This is the roof of a folding camera quadcopter. It closes the body and caps the four arm hinges. Datum: ground level, middle of the body, nose toward −y.

- Lower shell: seam at z 9, outline 144.5 × 61.4 mm. Hinge posts at x ±23.1, y ±47.8 end at z 13.45, with sockets 3.4 mm wide and 1.2 deep. Bosses at x ±10, y −66 and 63 end at z 16.2, with sockets 3.5 mm wide and 0.7 deep. Tapping screws, 1.4 mm, come up through all eight.
- Arm eyes on the posts reach z 13.25 and lift with 0.3 N.
- The arms swing out through both flanks. Their roots reach z 14.25 and, when open, y ±55 at the skirt.
- Two keel walls of the lower shell, 9.45 to 10.9 mm off the middle, rise within y ±44 to 0.3 mm under the roof's inner face.
- Folded propellers fill both flanks within y ±38, up to z 19.8 and out to x ±32.5.
- Switch at (0, −39.2): stem top at z 19.5, needs 0.25 mm at 1.6 N from one finger.
- A 9.4 mm camera ring on the seam at the nose, and a lamp lens at each corner.

Height limit 38 mm; falls of 1 m. We need 200,000 a year.

The roof must cover the folded propellers, hold the hinges together and pass a finger's push to the switch. I mould it in ABS, which is tough in a fall and lets part of the roof flex as the button.

- **Walls:** 1.3 mm on top and 1.2 in the skirt. Styling grooves 0.35 mm deep leave 0.95.
- **Flanks:** an arch rises to z 24, about 4 mm over the propellers' hubs. The skirt above them ends at x ±29.4, so the rear blades stand out 3 mm near their roots and the roof covers them only in part. To cover them, the skirt must gain an eave along the arch's upper edge, out to x ±33 from y −20 to 38.
- **Hinges:** a 3.2 mm column enters each post's socket and takes the screw in a 1.1 mm pilot. A cross of ribs round it ends at z 13.45, so an eye can rise only 0.2 mm. A web ties the column to the skirt.
- **Button:** a slit frees an 8.2 mm disc on a 2.7 mm neck, where the roof is thinned to 0.9 mm. A plunger under it stops 0.2 mm above the stem, so the disc dips 0.45 mm in all.
- **Corners:** the lens windows are open to the top, and their inner edges lean 3° so that the mould's halves shut cleanly.

CAD program (CadQuery, mm):

```python
"""Upper shell."""

import math
import cadquery as cq

SEAM = 9.0
TOP_WALL, SKIRT_WALL, WALL, THIN = 1.3, 1.2, 1.1, 1.0
SKIRT_LEAN = 4
DRAFT = 0.6
SHUT_OFF = 3
BEVEL = 0.5
PLAN = [(0, -73.2), (8, -72.5), (15, -70.1), (21.5, -65.5), (26.7, -59.6), (29.6, -52.8), (30.6, -44), (30.5, -25), (30.4, 0),
        (30.5, 25), (30.7, 43), (30.1, 51), (27.2, 56.8), (21.2, 61.5), (14, 66.6), (7, 70.2), (0, 71.3)]
SHOULDER_X, EDGE_X = 17, 29
ROOF = [(-76, 17.2, 0.8, 1.8), (-57, 25.9, 0.6, 1.6), (-38, 30.3, 1.0, 4.0), (-19, 32.5, 1.6, 6.7), (0, 33.3, 1.9, 7.5),
        (19, 32.3, 1.6, 6.5), (38, 29.4, 1.2, 4.0), (57, 24.8, 1.2, 1.5), (76, 18.9, 1.2, 2.5)]
NOTCH_Y, NOTCH_Z = 55.8, 14.6
ARCH = [(-43.8, NOTCH_Z), (-43.2, 20), (-40.2, 23), (-33, 24), (-15, 24), (10, 23.8), (28, 23.3), (36, 22), (41, 19.2), (44.2, NOTCH_Z)]
CHEEK = [(13.4, -71.9), (20, -67.8), (25.2, -62.3), (27.6, -57)]  # intake that stands proud of each front corner
CHEEK_TOP = [(-72.5, 9.6), (-71, 11.9), (-68, 13.3), (-63, 14.3), (-56, 15.2)]  # its upper edge (y, z) sweeps up to the rear
GROOVE_W, GROOVE_D = 0.5, 0.35
FENDER, DOOR_FRONT, SCREEN_TIP, PILLAR, DOOR_REAR, DECK_TIP = (23.1, -29.5), (23.3, -19.3), (18.5, -5.5), (17.5, 6.2), (19.4, 26.8), (23.4, 39.6)
PANEL_LINES = [
    [(0, -63.5), (4.6, -63.1), (7.5, -61), (9.5, -55.5), (12.4, -45.5), (14.4, -39), (17.8, -34), FENDER],  # bonnet
    [FENDER, DOOR_FRONT], [DOOR_FRONT, (20.5, -12.3), SCREEN_TIP], [DOOR_FRONT, (31, -19.8)],  # front of the door
    [PILLAR, (18.2, 17), DOOR_REAR], [DOOR_REAR, (24, 28.9), (31, 29.5)],  # roof rail, rear of the door
    [(0, 53.5), (5.5, 53), (9, 51), (10.7, 46.5), (11.8, 40), (15, 33), DOOR_REAR],  # rear window
    [DOOR_REAR, (21.3, 33.2), DECK_TIP], [(0, 67.3), (8.5, 63.8), (15.2, 54.7), (21, 45.3), DECK_TIP]]  # rear deck
SCREEN_FRONT = [(0, -29.7), (6.8, -27.8), (12.4, -22.4), (16.4, -14.3), SCREEN_TIP]
SCREEN_REAR = [(0, -4.7), (9.3, -4), (13.6, -1), PILLAR]
SCALLOP = [(31, -30), (26.6, -19), (25.4, -11), (25.3, -2), (25.7, 10), (26.6, 22), (31, 28)]
BROW = [(25, -55.4), (28.6, -45.5), (32, -45.5), (32, -59.5), (27, -59.5)]
SCOOP_Y, SCOOP_W, SCOOP_R, SCOOP_D = (11.2, 35), (14, 12.2), 2.5, (0.9, 0.1)  # each at its front and rear
BUTTON_Y, BUTTON_D, BUTTON_GAP, BUTTON_NECK, NECK_END = -39.2, 8.2, 0.55, 2.7, -46.1
BUTTON_T, BUTTON_RELIEF = 0.9, 1.5  # the roof is thinner under the button and so far round it
PLUNGER_D, SWITCH_GAP = 2.2, 0.2
SWITCH_H = 1.5
LENSES = {"front": ([(14.7, -69.3), (25.6, -54.4), (30.4, -62.5), (17, -74)], (17.2, 20.4)),
          "rear": ([(24.4, 51), (15.6, 59), (15.4, 70), (29.5, 62.5)], (19.4, 19.2))}
LENS_CORNERS = {"front": (1.5, 4), "rear": (0.5, 0.5)}
KEEL_X = 10.9
PILOT = 1.1
BOSS_D = 3.2
END_BOSSES = [(side * 10, y) for y in (-66, 63) for side in (1, -1)]
END_BOSS_Z = 15.5
BEZEL_D = 9.4
CAMERA_PLAY = 0.2
BOARD_T = 1.0
BOARD_Z = 17
PIVOT_X = 23.1
PIVOT_Y = 47.8
SEAT_D = 7.2
END_PLAY = 0.1
POST_SOCKET = 1.2
ARM_Z = 8.6
ARM_R = 4.65
POST_TOP = ARM_Z + ARM_R + 2 * END_PLAY
PIVOTS = [(sx * PIVOT_X, sy * PIVOT_Y) for sy in (-1, 1) for sx in (1, -1)]
FAR = 100  # reach of a cutting tool


def tan(degrees):
    return math.tan(math.radians(degrees))


def across(half):
    """A line that starts on the middle, with its mirror image before it."""
    return [(-x, y) for x, y in half[:0:-1]] + half


def spline(points):
    """A curve in plan."""
    return cq.Edge.makeSpline([cq.Vector(*p) for p in points])


def left_of(way):
    return cq.Vector(-way.y, way.x, 0)


def pillar(at, d, z0, z1, draft=DRAFT):
    """A round boss or core pin, d across at z1, that widens toward its root at z0."""
    way = 1 if z1 > z0 else -1
    return cq.Solid.makeCone(d / 2 + abs(z1 - z0) * tan(draft), d / 2, abs(z1 - z0), cq.Vector(*at, z0), cq.Vector(0, 0, way))


def tipped(boss, lead=0.25):
    """The boss with a lead-in at its lower end."""
    return cq.Workplane(obj=boss).edges("<Z").chamfer(lead)


def rib(x, y, z0, z1, draft=DRAFT):
    """A block over the spans x and y at z1, that widens toward its root at z0."""
    def section(z, more):
        (x0, x1), (y0, y1) = sorted(x), sorted(y)
        corners = [(x0 - more, y0 - more, z), (x1 + more, y0 - more, z), (x1 + more, y1 + more, z), (x0 - more, y1 + more, z)]
        return cq.Wire.makePolygon([cq.Vector(*c) for c in corners], close=True)
    return cq.Solid.makeLoft([section(z0, abs(z1 - z0) * tan(draft)), section(z1, 0)], True)


def both(half_width):
    return -half_width, half_width


def rod_y(d, y0, y1):
    """A cylinder on the camera's axis."""
    return cq.Workplane(cq.Plane((0, y0, SEAM), (0, 0, 1), (0, 1, 0))).circle(d / 2).extrude(y1 - y0)


def outline_points(inset, z):
    """Points on the left half of the outline, so far in from the seam; they lie closer at the round ends."""
    seam = cq.Edge.makeSpline([cq.Vector(*p) for p in PLAN], tangents=[cq.Vector(1, 0, 0), cq.Vector(-1, 0, 0)], scale=False)
    spots = [k / 20 - 0.09 * math.sin(2 * math.pi * k / 20) for k in range(21)]
    return [seam.positionAt(t) + left_of(seam.tangentAt(t)) * inset + cq.Vector(0, 0, z) for t in spots]


def ring(half):
    ways = [cq.Vector(half[1].x, 0, 0), cq.Vector(-half[-2].x, 0, 0)]
    left = cq.Edge.makeSpline(half, tangents=ways, parameters=list(range(len(half))), scale=False)
    return cq.Wire.assembleEdges([left, left.mirror("YZ")])


def outline(inset, z):
    return ring(outline_points(inset, z))


def under_roof(depth):
    """All that lies more than depth under the roof's skin."""
    sections = []
    for k, (y, crown, shoulder, edge) in enumerate(ROOF):
        before, after = ROOF[max(k - 1, 0)], ROOF[min(k + 1, len(ROOF) - 1)]
        rise = (after[1] - before[1]) / (after[0] - before[0])
        quartic = (edge / EDGE_X ** 2 - shoulder / SHOULDER_X ** 2) / (EDGE_X ** 2 - SHOULDER_X ** 2)
        square = shoulder / SHOULDER_X ** 2 - quartic * SHOULDER_X ** 2
        arc = [cq.Vector(x, y, crown - square * x ** 2 - quartic * x ** 4 - depth * math.hypot(1, rise, 2 * square * x + 4 * quartic * x ** 3))
               for x in range(-33, 34, 6)]
        foot = [arc[-1], cq.Vector(arc[-1].x, y, -5), cq.Vector(arc[0].x, y, -5), arc[0]]
        sections.append(cq.Wire.assembleEdges([cq.Edge.makeSpline(arc, parameters=list(range(len(arc)))),
                                               *(cq.Edge.makeLine(a, b) for a, b in zip(foot, foot[1:]))]))
    return cq.Solid.makeLoft(sections)


def canopy(wall=0.0, top=0.0):
    """The upper shell's outer body or, with wall and top, the room in it."""
    low, high = SEAM - 2 * bool(wall), 38
    roof = under_roof(top)
    sections = [outline(wall + (z - SEAM) * tan(SKIRT_LEAN), z) for z in (low, high)]
    if not wall:
        # The skirt breaks into a bevel just under the roof.
        seam, inner = outline_points(0, SEAM), outline_points(1, SEAM)
        plumbs = [cq.Edge.makeLine(p, p + cq.Vector(0, 0, 40)).intersect(roof) for p in inner]
        rises = [max(v.Z for v in plumb.Vertices()) - BEVEL - SEAM for plumb in plumbs]
        sections[1:] = [ring([p + (q - p) * (rise * tan(SKIRT_LEAN) + more) + cq.Vector(0, 0, rise + more) for p, q, rise in zip(seam, inner, rises)])
                        for more in (0, 2.5)] + [outline(5, high)]
    return cq.Workplane(obj=cq.Solid.makeLoft(sections, True)).intersect(roof)


def cheek(side, z, inset):
    """The intake on one front corner, from the seam to z, where it lies further in by inset."""
    def section(height, back):
        line = [cq.Vector(side * (x + back * (0.6 if k == 0 else -0.6)), y + back * (1.2 if k == 0 else 0.8), height) for k, (x, y) in enumerate(CHEEK)]
        inner = [line[-1], cq.Vector(side * 20, line[-1].y, height), cq.Vector(line[0].x, -63, height), line[0]]
        return cq.Wire.assembleEdges([cq.Edge.makeSpline(line), *(cq.Edge.makeLine(a, b) for a, b in zip(inner, inner[1:]))])
    return cq.Solid.makeLoft([section(SEAM, 0), section(z, inset)], True)


def upper_cheeks():
    (front, _), (rear, top) = CHEEK_TOP[0], CHEEK_TOP[-1]
    cheeks = (
        cq.Workplane("YZ", origin=(-FAR, 0, 0))
        .spline(CHEEK_TOP)
        .lineTo(rear, 0)
        .lineTo(front, 0)
        .close()
        .extrude(2 * FAR)
    )
    return [cq.Workplane(obj=cheek(side, top + 1, 0.8)).intersect(cheeks) for side in (1, -1)]


def side_arch():
    """The opening in both flanks of the upper shell."""
    top = NOTCH_Y - (NOTCH_Z - SEAM) * tan(SHUT_OFF)
    low = NOTCH_Y + SEAM * tan(SHUT_OFF)
    return (
        cq.Workplane("YZ", origin=(-FAR, 0, 0))
        .spline(ARCH)
        .lineTo(top, NOTCH_Z)
        .lineTo(low, 0)
        .lineTo(-low, 0)
        .lineTo(-top, NOTCH_Z)
        .close()
        .extrude(2 * FAR)
    )


def area(*edges):
    """The face within the edges, raised to the notch's height; it looks up."""
    face = cq.Face.makeFromWires(cq.Wire.assembleEdges(edges))
    prism = cq.Solid.extrudeLinear(face, cq.Vector(0, 0, NOTCH_Z))
    return cq.Workplane(obj=prism).faces(">Z").val()


def stroke(points):
    """A panel line in plan."""
    line = spline(points)
    count = max(round(line.Length() / 2), 2)
    sides = [[line.positionAt(k / count) + left_of(line.tangentAt(k / count)) * (side * GROOVE_W / 2) for k in range(count + 1)] for side in (-1, 1)]
    right, left = sides[0], sides[1][::-1]
    return area(cq.Edge.makeSpline(right), cq.Edge.makeLine(right[-1], left[0]), cq.Edge.makeSpline(left), cq.Edge.makeLine(left[-1], right[0]))


def styling():
    """Panel lines, windscreen, door scallops and brows: all are sunk by the same depth."""
    front, rear = spline(across(SCREEN_FRONT)), spline(across(SCREEN_REAR))
    faces = [area(front, cq.Edge.makeLine(front.endPoint(), rear.endPoint()), rear, cq.Edge.makeLine(rear.startPoint(), front.startPoint()))]
    for side in (1, -1):
        edge = spline([(side * x, y) for x, y in SCALLOP])
        faces.append(area(edge, cq.Edge.makeLine(edge.endPoint(), edge.startPoint())))
        brow = [cq.Vector(side * x, y, 0) for x, y in BROW]
        faces.append(area(*(cq.Edge.makeLine(a, b) for a, b in zip(brow, brow[1:] + brow[:1]))))
        for x, y in (FENDER, DOOR_FRONT, SCREEN_TIP, PILLAR, DOOR_REAR, DECK_TIP):
            faces.append(area(cq.Edge.makeCircle(GROOVE_W / 2 + 0.05, cq.Vector(side * x, y, 0))))
    for line in PANEL_LINES:
        for points in [across(line)] if line[0][0] == 0 else [line, [(-x, y) for x, y in line]]:
            faces.append(stroke(points))

    plan = faces[0]
    for face in faces[1:]:
        plan = plan.fuse(face).clean()
    prisms = [cq.Solid.extrudeLinear(face, cq.Vector(0, 0, 25)) for face in plan.Faces()]
    return cq.Workplane(obj=cq.Compound.makeCompound(prisms)).cut(under_roof(GROOVE_D))


def scoop(grown=0.0):
    """The air scoop in the roof, deep at its front; grown gives the wall behind it."""
    (y0, y1), (w0, w1), (d0, d1) = SCOOP_Y, SCOOP_W, SCOOP_D
    floor = under_roof(d0 + (TOP_WALL + 0.1) * bool(grown)).rotate(
        cq.Vector(0, y0, ROOF[5][1]), cq.Vector(1, y0, ROOF[5][1]), math.degrees(math.atan2(d0 - d1, y1 - y0)))
    return (
        cq.Workplane(origin=(0, 0, 25))
        .polyline([(w0 / 2 + grown, y0 - grown), (w1 / 2 + grown, y1 + grown), (-w1 / 2 - grown, y1 + grown), (-w0 / 2 - grown, y0 - grown)])
        .close()
        .extrude(12)
        .edges("|Z")
        .fillet(SCOOP_R + grown)
        .cut(floor)
    )


def keyhole(grown=0.0, longer=0.0):
    """The power button's disc and neck in plan."""
    length = BUTTON_Y - NECK_END + longer
    neck = cq.Workplane(origin=(0, BUTTON_Y - length, 25)).box(BUTTON_NECK + 2 * grown, length, 10, centered=(True, False, False))
    return cq.Workplane(origin=(0, BUTTON_Y, 25)).circle(BUTTON_D / 2 + grown).extrude(10).union(neck)


def lens_frame(end):
    """A plane on the sill of the left lens, under the middle of its inner edge: x along that edge, y inward."""
    (a, b, *_), (za, zb) = LENSES[end]
    a, b = cq.Vector(*a, za), cq.Vector(*b, zb)
    along = (b - a).normalized()
    return cq.Plane((a + b) * 0.5, along, along.cross(left_of(along)))


def lens_sill(end, reach=15):
    """All that lies over the sill of the left lens, which has round corners."""
    frame, length = lens_frame(end), math.dist(*LENSES[end][0][:2])
    start, stop = (-length / 2 + 0.3, length / 2 - 1) if end == "front" else (-length, length)
    side = cq.Plane(frame.origin, frame.xDir, frame.yDir * -1)
    tool = (
        cq.Workplane(side)
        .workplane(offset=-reach)
        .polyline([(start, 0), (stop, 0), (stop + reach / 3, reach), (start - reach / 3, reach)])
        .close()
        .extrude(2 * reach)
    )
    for x, radius in zip((start, stop), LENS_CORNERS[end]):
        corner = side.toWorldCoords((x, 0, 0)).toTuple()
        tool = tool.edges(cq.selectors.NearestToPointSelector(corner)).fillet(radius)
    return tool


def lens_window(end, lean=0.0):
    """The window of the left lens, open to the top; its inner edge leans back from the sill."""
    frame = lens_frame(end)
    return (
        cq.Workplane(origin=(0, 0, NOTCH_Z))
        .polyline(LENSES[end][0])
        .close()
        .extrude(13)
        .rotate(frame.origin, frame.origin + frame.xDir, -lean)
        .intersect(lens_sill(end))
    )


def lens_windows():
    left = [lens_window(end, lean=SHUT_OFF) for end in LENSES]
    return left + [w.mirror("YZ") for w in left]


def make_upper_shell():
    shell = canopy()
    for intake in upper_cheeks():
        shell = shell.union(intake)
    shell = shell.cut(canopy(SKIRT_WALL, TOP_WALL)).cut(side_arch()).union(upper_fittings()).cut(styling())
    for opening in [scoop(), *lens_windows(), rod_y(BEZEL_D + CAMERA_PLAY, -80, -68)]:
        shell = shell.cut(opening)
    # The power button is a tongue of the roof: a slit frees its disc and neck, and a plunger reaches the switch.
    shell = shell.cut(keyhole(BUTTON_RELIEF, BUTTON_RELIEF).intersect(under_roof(BUTTON_T)))
    shell = shell.cut(keyhole(BUTTON_GAP).cut(keyhole(longer=1)))
    plunger = pillar((0, BUTTON_Y), PLUNGER_D, 34, BOARD_Z + BOARD_T + SWITCH_H + SWITCH_GAP)
    return shell.union(cq.Workplane(obj=plunger).intersect(under_roof(BUTTON_T / 2)))


def upper_fittings():
    """Columns, bosses and bulkheads under the roof"""
    inside = cq.Workplane()
    for x, y in PIVOTS:
        sx, sy = math.copysign(1, x), math.copysign(1, y)
        inside = inside.union(tipped(pillar((x, y), BOSS_D, 30, POST_TOP - POST_SOCKET)))
        # A cross of ribs keeps the arm's eye down, a web ties it to the skirt, and a bulkhead closes the side recess.
        for a, b in ((SEAT_D, THIN), (THIN, SEAT_D)):
            inside = inside.union(rib(both(a / 2), both(b / 2), 30, POST_TOP).translate(cq.Vector(x, y, 0)))
        inside = inside.union(rib((x, sx * (EDGE_X + 2)), (y - THIN / 2, y + THIN / 2), 30, NOTCH_Z + 0.5, 0.5))
        inside = inside.union(rib((x, sx * (KEEL_X + 0.6)), (y - sy * 2.1, y - sy * (2.1 + THIN)), 30, NOTCH_Z + 2))
        inside = inside.cut(pillar((x, y), PILOT, POST_TOP - POST_SOCKET, POST_TOP + 9, 0.1))
    for at in END_BOSSES:
        inside = inside.union(pillar(at, BOSS_D, 30, END_BOSS_Z))
        inside = inside.cut(pillar(at, PILOT, END_BOSS_Z, END_BOSS_Z + 5, 0.1))
    return inside.union(scoop(WALL)).intersect(canopy(SKIRT_WALL / 2, TOP_WALL - 0.3))


result = make_upper_shell()
```
